The lower pivot of a drone's folding arm has to be fitted from below, once the arm is in place. Taking distances down from the hinge's middle, the arm's bronze bush has a 10 mm bore from 14.5 to 23.4 mm. The fixed ear follows from 23.5 to 31.5 mm. It is threaded M12 × 1, with a 12.5 mm counterbore 2.2 mm deep in its outer face and an 18 mm spot face around it.

Wires cross the hinge above the pivot and need the first 14 mm clear. At full thrust the bush pushes sideways with 4.8 kN, centred 19 mm down. The arm turns only by hand, in spray and dust. Make 8,000 a year.

The pivot must hold in the ear and stop short of the wires, so it works as a stub. Its plain tip is 9.95 mm across and ends 14.5 mm from the hinge's middle.

The tip bends most where it leaves the thread, 4.8 mm from the load: 4.8 kN × 4.8 mm = 23 N m, or about 240 MPa. Stainless 420 bears that even when soft, but soft it would rust in the spray. So the finished pivot is hardened, tempered at 200 to 300 °C and passivated.

A 17 mm head seats on the spot face and sets the depth. Below it, a hexagon 8 mm across flats and 7 mm high takes a spanner from underneath. Cold heading forms these steps with little waste at 8,000 a year, and the thread is rolled. Rolling leaves a plain length under the head, which the ear's counterbore clears.

CAD program (CadQuery, mm):

```python
"""Hinge pin, drawn head up: z = 0 is the hinge's middle, and +z points down in the drone. M12 x 1 in the fixed ear; its plain tip runs in the arm's bush. The lower pin has a hexagon stud; without it, the program draws the upper pin, which has a socket."""

from math import cos, radians, sin
import cadquery as cq

EAR_Z = (23.5, 31.5)
PIN_SEAT_D = 18
KNUCKLE_H = 22
JOURNAL_D = 10
PIN_THREAD = 12
BUSH_L = 7.5


def polar(radius, count, start=0):
    return [(radius * cos(radians(start + 360 * k / count)), radius * sin(radians(start + 360 * k / count))) for k in range(count)]


PIN_HEAD, PIN_STUD, PIN_FLATS, PIN_KEY, PIN_SOCKET, PIN_BLANK = EAR_Z[1] + 2, EAR_Z[1] + 9, 8, 6, 5, PIN_THREAD - 0.65


def hinge_pin_profile():
    r, thread, rim, (low, high), tip = JOURNAL_D / 2 - 0.025, PIN_THREAD / 2, PIN_SEAT_D / 2 - 0.5, EAR_Z, KNUCKLE_H - BUSH_L
    shank = [(0, tip), (r - 0.8, tip), (r, tip + 1), (r, low + 0.3), (thread, low + 0.3), (thread, high - 1), (PIN_BLANK / 2, high - 1), (PIN_BLANK / 2, high)]
    return shank + [(rim, high), (rim, high + 0.8), (rim - 2, PIN_HEAD), (0, PIN_HEAD)]


stud = True

pin = cq.Workplane("XZ").polyline(hinge_pin_profile()).close().revolve(360, (0, 0, 0), (0, 1, 0))
head = cq.Workplane("XY", origin=(0, 0, PIN_HEAD))
if stud:
    pin = pin.union(head.polyline(polar(PIN_FLATS / 2 / cos(radians(30)), 6)).close().extrude(PIN_STUD - PIN_HEAD))
else:
    pin = pin.cut(head.polyline(polar(PIN_KEY / 2 / cos(radians(30)), 6)).close().extrude(-PIN_SOCKET))

result = pin
```
